- Bracket for a feed motor in a robot's screwdriving head. The motor turns a screw through a flexible coupling, and another part takes the screw's thrust.
- It bolts to the back of an upright plate with two M5 through the plate, at ±29 mm. Datum: that face, at the screws' height.
- Motor axis: vertical, 51 mm behind the face. Mounting face 6 mm above the screws, 18 mm pilot, four M3 on a 27 circle, screwed from below. Weight 0.5 kg, torque 0.2 N m.
- The coupling ends 12 mm below the screws.
- A slide 34 mm wide runs up and down between plate and motor; its screw heads reach 23 mm behind the face.
- Room: ±41 mm sideways, 75 mm back. A 6 mm vacuum hose runs up through it, its middle at −33 mm sideways and 51 mm behind the face.
- 200 a year.

The slide has to run through the bracket, so the shape is a flat fork: two legs reach the plate and the motor sits on the bridge behind. It is milled from 6061-T6 flat bar, nearly all from one side, with only the two M5 threads from the front.

The notch is 44 mm wide and 26 mm deep. That clears the slide by 5 mm each side and its screw heads by 3 mm. Each leg is 14 mm wide, enough for an M5 thread 15 mm deep along it.

Thickness is 12 mm. It centres the M5 in the leg's end and keeps 6 mm clear of the coupling. Torque and weight are small, as the screw's thrust doesn't come here. An 18.1 mm bore centres the motor, and the rear corners are cut back, which lets the hose pass with about 2 mm to spare and saves weight.

The part in OpenSCAD (millimetres):

```openscad
// Feed mount. z is up and +y points back from the plate; the plate's back face is y = -144, and the M5 screws are at z = 166.

$fn = 96;
eps = 0.01;

PITCH_M5 = 0.8;
CLEAR_M3 = 3.4;
FEED_Y = -93;
PLATE_BACK = -144;
GUIDE_H = 13;
GROOVE = 1;
SLIDE_W = 34;
SLIDE_T = 7;
GUIDE_Y = PLATE_BACK - GROOVE;
SLIDE_Y = GUIDE_Y + GUIDE_H;
MOUNT_LOW = 160;
MOUNT_T = 12;
MOUNT_SCREW_X = 29;
FEED_CIRCLE = 27;

FEED = [[0, FEED_Y]];
MOUNT_SCREWS = [for (x = [-MOUNT_SCREW_X, MOUNT_SCREW_X]) [x, MOUNT_LOW + MOUNT_T / 2]];
FEED_SCREWS = [for (a = [45:90:315]) [0, FEED_Y] + FEED_CIRCLE / 2 * [cos(a), sin(a)]];

wide = MOUNT_SCREW_X + 7;
gap = SLIDE_W / 2 + 5;
top = MOUNT_LOW + MOUNT_T;
run_out = 20; // the outline's length past the plate's back face, trimmed off square

module rounded(r) {
    offset(r = r) offset(delta = -r) children();
}

// Drills down from z = 0.
module drill(points, d, depth) {
    for (p = points)
        translate([p.x, p.y, -depth])
            cylinder(d = d, h = depth + eps);
}

// A blind thread, with the tap drill three pitches deeper.
module tap(points, m, pitch, depth) {
    drill(points, m, depth);
    drill(points, m - pitch, depth + 3 * pitch);
}

module outline() {
    low = PLATE_BACK - run_out;
    difference() {
        rounded(8)
            polygon([
                [-wide, low], [wide, low],
                [wide, FEED_Y - 15], [16, FEED_Y + 19],
                [-16, FEED_Y + 19], [-wide, FEED_Y - 15]
            ]);
        // room for the slide
        rounded(6)
            translate([-gap, low - eps])
                square([2 * gap, SLIDE_Y + SLIDE_T + 7 - low + eps]);
        // flat back against the plate
        translate([-wide - 1, low - 1])
            square([2 * wide + 2, run_out + 1]);
    }
}

difference() {
    translate([0, 0, MOUNT_LOW])
        linear_extrude(MOUNT_T) outline();
    translate([0, 0, top]) {
        drill(FEED, 18.1, MOUNT_T + eps);
        drill(FEED_SCREWS, CLEAR_M3, MOUNT_T + eps);
    }
    translate([0, PLATE_BACK, 0])
        rotate([90, 0, 0])
            tap(MOUNT_SCREWS, 5, PITCH_M5, 15);
}
```
